To know whether it is moving, a pool robot lets water pass through its wings at up to 0.25 m/s. A hanging vane in each wing must swing with that flow, either way, and carry an epoxy-coated 6 x 3 mm neodymium magnet of 0.6 g. Datum: the hinge axis, horizontal and across the flow.

Two posts, 27.2 mm apart inside and 2.8 mm thick, have notches 3.4 mm wide, open upward, for the hinge. A cover closes them 2.1 mm above the axis, and its opening is 36 mm wide. A sill lies 19.3 mm below the axis. Stops 8.6 mm before and behind the axis, near the sill, end the swing at about 25 degrees. The Hall sensor sits under the deck, straight below, with its top 25.7 mm under the axis.

The vane hangs in filtered pool water all its life. Quantity: 100,000 a year, two in each robot.

The flow gives very little force, so the vane itself should weigh almost nothing in water. ABS is barely heavier than water, which leaves the magnet as the only real weight.

The blade is 25.6 mm wide, 18.5 mm long and 2 mm thick. At 0.25 m/s the flow pushes with about 0.018 N at half its length, or 0.16 N mm. Holding the magnet out at 25 degrees takes 0.0054 N x 14 mm x sin 25° = 0.03 N mm. So it also answers well below full speed.

The hinge is a 3 mm pin moulded in one with the blade, 34 mm long, which drops into the posts from above. The magnet sits 14 mm below it, near the sensor, glued into a round pocket 3.6 mm deep that covers it on one side.

The injection mould parts in the vane's own plane and needs no slides. The gate is at the end of the pin.

The part in CadQuery (millimetres):

```python
"""Vane."""

from math import radians, tan
import cadquery as cq

VANE_HALF = 12.8
VANE_LONG = 18.5
VANE_PIN = 3
VANE_POST = 15
MAGNET_DROP = 14


def slope(angle):
    return tan(radians(angle))


def make_vane():  # hangs from its origin
    plate = cq.Workplane("XY").rect(2 * VANE_HALF, 2).extrude(-VANE_LONG)
    pin = cq.Workplane("YZ").circle(VANE_PIN / 2).extrude(VANE_POST + 2, both=True)

    root = 8.6 / 2
    tip = root - 2.3 * slope(0.6)
    boss = (
        cq.Workplane("XY", origin=(0, 0, -MAGNET_DROP))
        .polyline([(0, -2.3), (tip, -2.3), (root, 0), (tip, 2.3), (0, 2.3)])
        .close()
        .revolve(360, (0, 0, 0), (0, 1, 0))
    )
    pocket = (
        cq.Workplane("XZ", origin=(0, -2.3, -MAGNET_DROP))
        .circle(6.15 / 2)
        .extrude(-(2.3 + 1.3))
    )
    return plate.union(pin).union(boss).cut(pocket)


result = make_vane()
```
